- Removable back of a chiller. It lets warm air out, braces the inner deck and holds a lifting grip.
- Sizes: across from the cabinet's right face (seen from the front), and up from the bench.
- Housing: 255 mm across, 7.9 to 508 mm up; left corners of 8 mm radius.
- M4 threads, all in one plane: 10 and 245 across at 24, 258 and 492 up; 127.5 across at 24 and 492; deck, 42.5 and 212.5 across at 354.
- Mains inlet: cut-out 27.2 × 31.2 mm at 180, 400. Grip: 100 × 32 mm at 127.5, 452. Both hook behind panels up to 1.5 mm.
- Drain cock: 16 mm shank at 166, 274. Earth stud: M4 at 220, 440.
- Air: up to 200 m³/h (estimate), from below the deck at 342 up. IP20.
- Loads: 128 N at the grip; 46 N sideways at the top, where the unit tips.
- 1,500 a year.

All the threads lie in one plane, so the panel can stay flat, with no bends. It is 1.21 mm DC01 steel, turret punched and powder coated. With 0.07 mm of coat per face it is 1.35 mm thick, within the 1.5 mm that inlet and grip can hook behind. The earth stud's hole and the inner face round it, where its 8 mm lock washer sits, are masked in coating, so that the earth meets bare steel.

Punching suits the 170 equal air slots, as one tool makes them all. Each is 3.2 × 37 mm, too narrow for a finger. They lie between 44 and 256 mm up, below the deck and the drain cock. Their area is 170 × 3.2 × 37 = 20,100 mm², so even the full 200 m³/h would leave at 0.056 / 0.0201 = 2.8 m/s.

Ten 5 mm holes take the M4 screws. Those at deck and base make the sheet a brace against sideways sway.

The grip bears on its cut-out with 128 / (100 × 1.21) = 1.1 MPa.

The model, in FreeCAD:

```python
"""Rear panel."""

import FreeCAD as App
import Part
from FreeCAD import Vector

BACK = Vector(0, 1, 0)
SHEET, PLATE = 1.21, 1.9
DEPTH = 384
TOP = 508
FOOT_H = 6
BOTTOM = FOOT_H + PLATE
SIDE_X = -255
SIDE_R = 8
M4_HOLE = 5
DECK = 344
VENT = (3.2, 37)
VENT_PITCH = (5.85, 43.5)
REAR_VENTS, REAR_VENT_Z = (34, 5), 150
GRIP_CUT = (100, 32)
GRIP_Z = (312, 452)
BULKHEAD_HOLE = 16.5
DRAIN_AT = (-166, 282)
DRAIN_Z = 274
INLET_AT, INLET_CUT = (-180, 400), (27.2, 31.2)  # IEC 60320 C14 with fuse drawer

REAR_SCREW_Z, REAR = (24, 258, 492), DEPTH + SHEET
FIXINGS = {  # x, z
    "rear right": [(-10, z) for z in REAR_SCREW_Z],
    "rear left": [(SIDE_X + 10, z) for z in REAR_SCREW_Z],
    "rear top": [(SIDE_X / 2, REAR_SCREW_Z[2])],
    "rear deck": [(SIDE_X / 2 + x, DECK + 10) for x in (-85, 85)],
    "rear low": [(SIDE_X / 2, REAR_SCREW_Z[0])],
}
EARTH_STUD = (-220, 440)


def window(size, x, z):
    width, height = size
    return Part.makeBox(width, 3 * SHEET, height, Vector(x - width / 2, DEPTH - SHEET, z - height / 2))


def pierce(d, x, z):
    return Part.makeCylinder(d / 2, 3 * SHEET, Vector(x, DEPTH - SHEET, z), BACK)


panel = Part.makeBox(-SIDE_X, SHEET, TOP - BOTTOM, Vector(SIDE_X, DEPTH, BOTTOM))
corners = [e for e in panel.Edges if abs(e.Length - SHEET) < 1e-6 and e.CenterOfMass.x < SIDE_X + 1]
panel = panel.makeFillet(SIDE_R, corners)

cuts = [window(INLET_CUT, *INLET_AT), pierce(BULKHEAD_HOLE, DRAIN_AT[0], DRAIN_Z)]
cuts += [pierce(M4_HOLE, x, z) for places in FIXINGS.values() for x, z in places]
cuts.append(pierce(4, *EARTH_STUD))
cuts.append(window(GRIP_CUT, SIDE_X / 2, GRIP_Z[1]))
for i in range(REAR_VENTS[0]):
    for j in range(REAR_VENTS[1]):
        x = SIDE_X / 2 + (i - (REAR_VENTS[0] - 1) / 2) * VENT_PITCH[0]
        z = REAR_VENT_Z + (j - (REAR_VENTS[1] - 1) / 2) * VENT_PITCH[1]
        cuts.append(window(VENT, x, z))

result = panel.cut(cuts)
Part.show(result)
```
